- Connects a therapy glove's five air lines to its control unit in one push.
- Datum: the sealing face, with z toward the unit.
- The unit's socket is fixed. It takes a round body 23 mm across, with one key 2.5 mm wide that stands out 1 mm. Inside are five holes on a 12 mm circle, for spigots 3.7 mm thick and 6 mm long.
- An O-ring, 3.5 mm inside and 1 mm thick, seals round the foot of each spigot. The socket's face squeezes it by a fifth.
- A bayonet ring pulls on two opposite lugs, 4 mm wide, which reach 2.2 mm out.
- Behind: five air lines, 2.5 mm outside and 1.5 mm inside, are bonded in. A grip with a mouth of 20.8 mm is then slid over the rear and bonded.
- Proof pressure of 200 kPa, which pushes plug and socket apart with about 24 N.
- It is handled daily and may be dropped. 6,000 a year.

The socket settles the front, so the work lies in protecting the seals and joining the lines. A shroud 10 mm high stands round the spigots and ends 4 mm beyond them, so a dropped plug lands on the shroud.

Each O-ring lies in a groove 0.8 mm deep, which leaves a fifth of its cord proud. The floor is 2 mm thick, so 1.2 mm remains under the groove. The lugs are 3 mm high. They hold against the 24 N and also squeeze the five O-rings, whose 71 mm of cord may take about 1 N per mm. So each lug carries up to 47 N over 4 by 3 mm, or 4 MPa in shear, with about 9 MPa in bending at its root. PC-ABS bears several times that.

Behind the floor, five sockets 4 mm deep take the lines. A skirt 4 mm long and 20.6 mm across surrounds them and fits the grip's mouth. It is no longer than the sockets, so the lines can be bonded in the open first.

PC-ABS is tough enough for daily handling. The mould parts at the shoulder and is gated on a lug, which keeps both marks off the sealing face.

The part in FreeCAD (millimetres):

```python
"""Plug."""

import math

import FreeCAD as App
import Part
from FreeCAD import Vector

LEAD_IN = 0.2
SOCKET_L = 4
LINE_D = 2.5
LINE_BORE = 1.5
PLUG_D = 23
PLUG_R = 6
NIPPLE_D = 3.7
NIPPLE_L = 6
SHROUD_L = 10
PLUG_FLOOR = 2
SKIRT_D = PLUG_D - 2.4
SKIRT_L = 4
PLUG_FILLET = 0.6  # where shroud and skirt meet the floor
GROOVE_D = 6.1
GROOVE_DEPTH = 0.8
LUG_W, LUG_H, LUG_OUT = 4, 3, 2.2  # the socket's bayonet ring draws the plug in by two lugs

LINE_TURN = {"thumb": 72, "index": 144, "middle": 0, "ring": -144, "little": -72}  # each line's angle round the plug, in degrees from the key

NIPPLES = {
    name: Vector(-PLUG_R * math.cos(math.radians(turn)), -PLUG_R * math.sin(math.radians(turn)), 0)
    for name, turn in LINE_TURN.items()
}


def key_outline(z, inset):
    x, dx, dy = -PLUG_D / 2, 1 - inset, 1.25 - inset
    return Part.makePolygon([
        Vector(x - dx, -dy, z),
        Vector(x + dx, -dy, z),
        Vector(x + dx, dy, z),
        Vector(x - dx, dy, z),
        Vector(x - dx, -dy, z),
    ])


def lug_outline(y, z, inset):
    radius = 0.6
    dx, dy = LUG_W / 2 - radius, (LUG_OUT + 1) / 2 - radius
    arcs = [
        Part.makeCircle(radius - inset, Vector(sx * dx, y + sy * dy, z), Vector(0, 0, 1), start, start + 90)
        for sx, sy, start in ((1, 1, 0), (-1, 1, 90), (-1, -1, 180), (1, -1, 270))
    ]
    edges = []
    for arc, following in zip(arcs, arcs[1:] + arcs[:1]):
        edges.append(arc)
        edges.append(Part.makeLine(arc.valueAt(arc.LastParameter), following.valueAt(following.FirstParameter)))
    return Part.Wire(edges)


body = Part.makeCone(PLUG_D / 2, PLUG_D / 2 - 0.15, PLUG_FLOOR + SHROUD_L, Vector(0, 0, -PLUG_FLOOR))

# the key lets it in one way only
key_l = PLUG_FLOOR + SHROUD_L - 1
key = Part.makeLoft([
    key_outline(-PLUG_FLOOR, 0),
    key_outline(-PLUG_FLOOR + key_l, key_l * math.tan(math.radians(1))),
], True, True)

lug_y = (PLUG_D + LUG_OUT - 1) / 2
lugs = [
    Part.makeLoft([
        lug_outline(y, -PLUG_FLOOR, 0),
        lug_outline(y, -PLUG_FLOOR + LUG_H, LUG_H * math.tan(math.radians(2))),
    ], True, True)
    for y in (-lug_y, lug_y)
]

plug = body.multiFuse([key] + lugs).removeSplitter()
plug = plug.cut(Part.makeCone(PLUG_D / 2 - 1.35, PLUG_D / 2 - 1.2, SHROUD_L))

skirt_base = Vector(0, 0, -PLUG_FLOOR - SKIRT_L)
skirt = Part.makeCone(SKIRT_D / 2 - 0.05, SKIRT_D / 2, SKIRT_L, skirt_base)
skirt = skirt.cut(Part.makeCone(SKIRT_D / 2 - 1.1, SKIRT_D / 2 - 1.15, SKIRT_L, skirt_base))
plug = plug.fuse(skirt).removeSplitter()

# inner corners: skirt under the floor, shroud above it
levels = ((-PLUG_FLOOR, SKIRT_D / 2 - 1.15), (0, PLUG_D / 2 - 1.35))
corners = [
    e for e in plug.Edges
    if isinstance(e.Curve, Part.Circle)
    and any(abs(e.Curve.Center.z - z) < 0.01 and abs(e.Curve.Radius - r) < 0.01 for z, r in levels)
]
plug = plug.makeFillet(PLUG_FILLET, corners)

grooves, tubes, bores = [], [], []
for place in NIPPLES.values():
    groove_base = place + Vector(0, 0, -GROOVE_DEPTH)
    grooves.append(Part.makeCylinder(GROOVE_D / 2, GROOVE_DEPTH, groove_base))
    tubes.append(Part.makeCone(NIPPLE_D / 2, NIPPLE_D / 2 - 0.07, GROOVE_DEPTH + NIPPLE_L, groove_base))

    socket_base = place + Vector(0, 0, -PLUG_FLOOR - SOCKET_L)
    tubes.append(Part.makeCone(LINE_D / 2 + 1.1, LINE_D / 2 + 1.15, SOCKET_L, socket_base))
    bores.append(Part.makeCone(LINE_D / 2 + 0.08, LINE_D / 2 + 0.03, SOCKET_L, socket_base))
    bores.append(Part.makeCone(LINE_D / 2 + 0.1 + LEAD_IN, LINE_D / 2, 2 * LEAD_IN, socket_base))

    floor_base = place + Vector(0, 0, -PLUG_FLOOR)
    bores.append(Part.makeCone(LINE_BORE / 2, LINE_BORE / 2 + 0.08, PLUG_FLOOR + NIPPLE_L, floor_base))

plug = plug.cut(grooves)
plug = plug.multiFuse(tubes).removeSplitter()
plug = plug.cut(bores)

result = plug.removeSplitter()
Part.show(result)
```
